- Two a year: a pair, 206 mm apart, carries an instrument deck and a laptop tray above a robot's thin sheet roof.
- Datum: the roof's surface, with y measured from the robot's middle toward the tail.
- Roof: 5.5 mm holes at y = −155, 55 and 280 mm, with screws from below.
- Deck: underside 74 mm above the roof, rear edge at y = 95, M5 screws from above at y = −155, −50 and 55.
- Laptop tray: underside 40 mm above the roof, M5 screws from above at y = 175 and 280.
- A 4 mm lead must cross the rail near y = −100, about 37 mm up.
- Each rail bears about 225 N, mostly from the deck.
- Outdoor use in dry weather.

Every joint on this rail is a screw into an edge, so the plate must be thick enough for M5 threads. In 9.5 mm of 6061 they leave 2.3 mm of metal each side, far more than 225 N needs.

The plate stands on edge, and its outline is laser cut: 470 mm long, 74 mm high under the deck and 40 mm high under the laptop tray. A slope joins the two levels between y = 80 and 115, so the full height reaches past the last deck screw.

Four windows lighten it. The two under the deck are 81 × 50 mm, and the front one lets the lead cross. Solid metal at least 24 mm wide remains at the deck's screws.

The eight threads are drilled and tapped 13 mm deep. At y = 280 one comes from above and one from below, and the 40 mm height keeps them apart. The rail is powder coated with the threads masked.

The model, in CadQuery:

```python
"""Rail, drawn lying flat: x is the brief's y, y the height above the roof, z the thickness.

ROOF_Z, RAIL_TOP and RAIL_LOW are heights above the ground.
"""

import cadquery as cq

SLAB = 9.53
PITCH = {2.5: 0.45, 3: 0.5, 4: 0.7, 5: 0.8, 6: 1, 8: 1.25, 16: 2}

ROOF_Z = 480
RAIL_FRONT = -172
RAIL_END = 298
RAIL_TOP = 554
RAIL_LOW = 520
RAIL_ROOF_YS, RAIL_DECK_YS, RAIL_TRAY_YS, RAIL_TAP = (-155, 55, 280), (-155, -50, 55), (175, 280), 13


def blind(plane, points, d, depth, core, deeper):
    """A thread or reamed seat, with its drilled hole and the drill's point below it."""
    bottom = depth + deeper
    cutter = (
        cq.Workplane("XZ")
        .polyline([
            (0, 0), (d / 2, 0), (d / 2, -depth), (core / 2, -depth),
            (core / 2, -bottom), (0, -bottom - 0.3 * core),
        ])
        .close()
        .revolve(360, (0, 0), (0, 1))
        .val()
    )
    return cq.Workplane(plane).pushPoints(points).eachpoint(lambda loc: cutter.moved(loc))


def tapped(plane, points, d, depth):
    return blind(plane, points, d, depth, d - PITCH[d], 3 * PITCH[d])


def window(points, width, height, r):
    return cq.Workplane("XY").pushPoints(points).rect(width, height).extrude(SLAB).edges("|Z").fillet(r)


RAIL_TAPS = [
    (cq.Plane((0, 0, SLAB / 2), (1, 0, 0), (0, -1, 0)), RAIL_ROOF_YS),
    (cq.Plane((0, RAIL_TOP - ROOF_Z, SLAB / 2), (1, 0, 0), (0, 1, 0)), RAIL_DECK_YS),
    (cq.Plane((0, RAIL_LOW - ROOF_Z, SLAB / 2), (1, 0, 0), (0, 1, 0)), RAIL_TRAY_YS),
]


def make_rail():
    high, low = RAIL_TOP - ROOF_Z, RAIL_LOW - ROOF_Z
    rail = (
        cq.Workplane("XY")
        .polyline([(RAIL_FRONT, 0), (RAIL_END, 0), (RAIL_END, low), (115, low), (80, high), (RAIL_FRONT, high)])
        .close()
        .extrude(SLAB)
    )
    for corner, r in (((RAIL_END, low), 8), ((115, low), 10), ((80, high), 10)):
        rail = rail.edges("|Z").edges(cq.selectors.NearestToPointSelector((*corner, SLAB / 2))).fillet(r)

    for a, b in zip(RAIL_DECK_YS, RAIL_DECK_YS[1:]):
        rail = rail.cut(window([((a + b) / 2, high / 2)], b - a - 24, high - 24, 10))
    rail = rail.cut(window([(118, low / 2), (227, low / 2)], 82, low - 20, 9))

    for plane, ys in RAIL_TAPS:
        rail = rail.cut(tapped(plane, [(y, 0) for y in ys], 5, RAIL_TAP))
    return rail


result = make_rail()
```
